Below a humanoid's chest cover, the left side of the waist is open, and this skirt closes it from the back plate round to the front. Sizes are from the waist's roll axis and the middle plane. The back plate's rear face has two M3 threads: 88 mm out and 21 below the axis, and 106 out and 9 below. The skirt leans with the trunk, up to 20° to each side, and turns with it, up to 60° each way, about an upright axis in the middle plane, 68 mm ahead of that rear face. Under it stands a hip drum, 117 mm across, centred 130 mm out and 68 ahead of that rear face, with its top 120 mm below the axis; it tilts with the leg, up to 35° out and 20° in, about an axis 48 mm under its top. The pelvis plate lies behind it, from 10 mm ahead of that rear face to 2 behind, and its top edge is 107 mm below the roll axis at 110 out. The hanging arm's inner side is 205 mm out. It is a visible part that carries only itself and light knocks. 50 a year.

The skirt hangs from one end, so it should be light and stiff by its shape. A curved shell, 2.5 mm thick, does that, and at 50 a year it is printed in PA12 powder, smoothed and painted. At the screws the wall grows a 5 mm tab that lies flat on the plate's rear face.

The shell flares to about 170 mm from the middle and leaves some 35 mm to the arm.

The lean sets the lower edge, which runs 52 mm below the axis. Its outer end is 156 mm out. At 20° it drops to 156 sin 20° + 52 cos 20° = 102 mm, 18 mm above the upright drum's top.

A skirt that hung 69 mm below the axis would be too long. Its outer end, 161 mm out, would drop to 161 sin 20° + 69 cos 20° = 120 mm, level with the drum's top. When the trunk leans fully and is turned some 27° to the left, that end would strike the pelvis plate, 120 - 107 = 13 mm deep. A leg swung 35° out would lift the drum 9 mm into it, too. The higher edge stays some 7 mm above the lifted drum, and clears the plate by 107 - 102 = 5 mm. This gap is the first thing to check on a built robot.

CAD program (CadQuery, mm):

```python
"""Waist flare left.

It is drawn where it sits in the robot, which faces -y: x runs from the middle plane and z from the floor.
The waist's roll axis lies at z = 1113, and the back plate's rear face at y = 68."""

import math
import cadquery as cq

WAIST_ROLL_Y = 58
WALL = 2.5
FLARE_SKIN = [(1026, 168, -80, 92, 2.5, 2.8), (1050, 159, -79, 92, 2.5, 2.8), (1078, 154, -84, 100, 2.5, 2.8), (1104, 162, -90, 110, 2.5, 2.8), (1132, 180, -96, 120, 2.5, 2.8)]
SCREW_CLEAR = 3.4
FAR = 600  # reaches through any piece


def prism(start, end, corners):
    """A polygon of corners (x, z), or (x, z, radius) where they are rounded, extruded along y."""
    body = cq.Workplane("XZ", origin=(0, start, 0)).polyline([c[:2] for c in corners]).close().extrude(start - end)
    for x, z, radius in [c for c in corners if len(c) > 2]:
        body = body.edges(cq.selectors.NearestToPointSelector((x, (start + end) / 2, z))).fillet(radius)
    return body


def profile_run(rows):
    run = [0]
    for a, b in zip(rows, rows[1:]):
        run.append(run[-1] + math.hypot(b[0] - a[0], max(abs(v - u) for u, v in zip(a[1:4], b[1:4]))))
    return run


def evenly(rows, count):
    """Rows at even steps, on curves that pass through the given ones and never overshoot them."""
    run = profile_run(rows)
    rates = [[(v - u) / (s1 - s0) for u, v in zip(a, b)] for a, b, s0, s1 in zip(rows, rows[1:], run, run[1:])]
    slopes = [rates[0], *([2 * p * q / (p + q) if p * q > 0 else 0 for p, q in zip(a, b)] for a, b in zip(rates, rates[1:])), rates[-1]]
    out = []
    for i in range(count):
        s = run[-1] * i / (count - 1)
        k = min(sum(r <= s for r in run), len(run) - 1) - 1
        h = run[k + 1] - run[k]
        t = (s - run[k]) / h
        out.append([(1 + 2 * t) * (1 - t) ** 2 * a + t * (1 - t) ** 2 * h * p + t * t * (3 - 2 * t) * b + t * t * (t - 1) * h * q
                    for a, b, p, q in zip(rows[k], rows[k + 1], slopes[k], slopes[k + 1])])
    return out


def shrunk(rows, wall):
    """The rows a wall's thickness further in. They run past the open ends."""
    out = []
    for row in rows:
        near = [(r, math.sqrt(wall ** 2 - (r[0] - row[0]) ** 2)) for r in rows if abs(r[0] - row[0]) < wall]
        out.append([row[0], min(r[1] - w for r, w in near), max(r[2] + w for r, w in near), min(r[3] - w for r, w in near), *row[4:]])
    out[0][0] -= 0.4 * wall
    out[-1][0] += 0.4 * wall
    return out


def section(z, half, front, back, full_front, full_back, count=16):
    """A closed outline of two splines, which meet on a diagonal."""
    middle, depth = (front + back) / 2, (back - front) / 2

    def point(angle):
        c, s = math.cos(angle), math.sin(angle)
        power = full_back if s > 0 else full_front
        r = (abs(c) ** power + abs(s) ** power) ** (-1 / power)
        return cq.Vector(half * r * c, middle + depth * r * s, z)

    edges, step = [], math.pi / count
    for start in (math.pi / 8, math.pi * 9 / 8):
        ways = [(point(a + 1e-4) - point(a - 1e-4)) * (step / 2e-4) for a in (start, start + math.pi)]
        edges.append(cq.Edge.makeSpline([point(start + k * step) for k in range(count + 1)], tangents=ways, parameters=list(range(count + 1)), scale=False))
    return cq.Wire.assembleEdges(edges)


def skin(rows, wall=0):
    """The smooth solid through the rows or, with a wall, the room inside it."""
    fine = evenly(rows, round(profile_run(rows)[-1] * 2))
    if wall:
        fine = shrunk(fine, wall)
    count = min(max(round(profile_run(fine)[-1] / 14), 12), 34)
    return cq.Workplane(obj=cq.Solid.makeLoft([section(*row) for row in evenly(fine, count)]))


FLARE_SCREWS = [(88, 1092), (106, 1104)]

back = WAIST_ROLL_Y + 10

room = skin(FLARE_SKIN, WALL).cut(
    prism(back, back + 5, [(80, 1084, 3), (170, 1084), (170, 1098), (112, 1110, 3), (100, 1110, 3), (80, 1096, 3)])
)

cover = (
    skin(FLARE_SKIN)
    .cut(room)
    .cut(prism(-FAR, 0, [(-200, 1000), (74, 1000), (72, 1058, 40), (108, 1101, 60), (146, 1126, 40), (200, 1104), (200, 1140), (-200, 1140)]))
    .cut(prism(0, FAR, [(-200, 1000), (78, 1000), (78, 1110), (146, 1126, 40), (200, 1104), (200, 1140), (-200, 1140)]))
    # clears the pelvis plate and the hip drum when the waist leans and turns
    .cut(prism(-FAR, FAR, [(60, 1020), (200, 1020), (200, 1061), (88, 1061, 10), (60, 1077)]))
    .cut(prism(back + 5, FAR, [(0, 1000), (200, 1000), (200, 1140), (0, 1140)]))
    # blunts the rear edge
    .cut(cq.Workplane("XY", origin=(0, back, 1040)).box(126, 6, 43, centered=False))
    .cut(cq.Workplane("XZ", origin=(0, back, 0)).pushPoints(FLARE_SCREWS).circle(SCREW_CLEAR / 2).extrude(-5))
)

result = cover
```
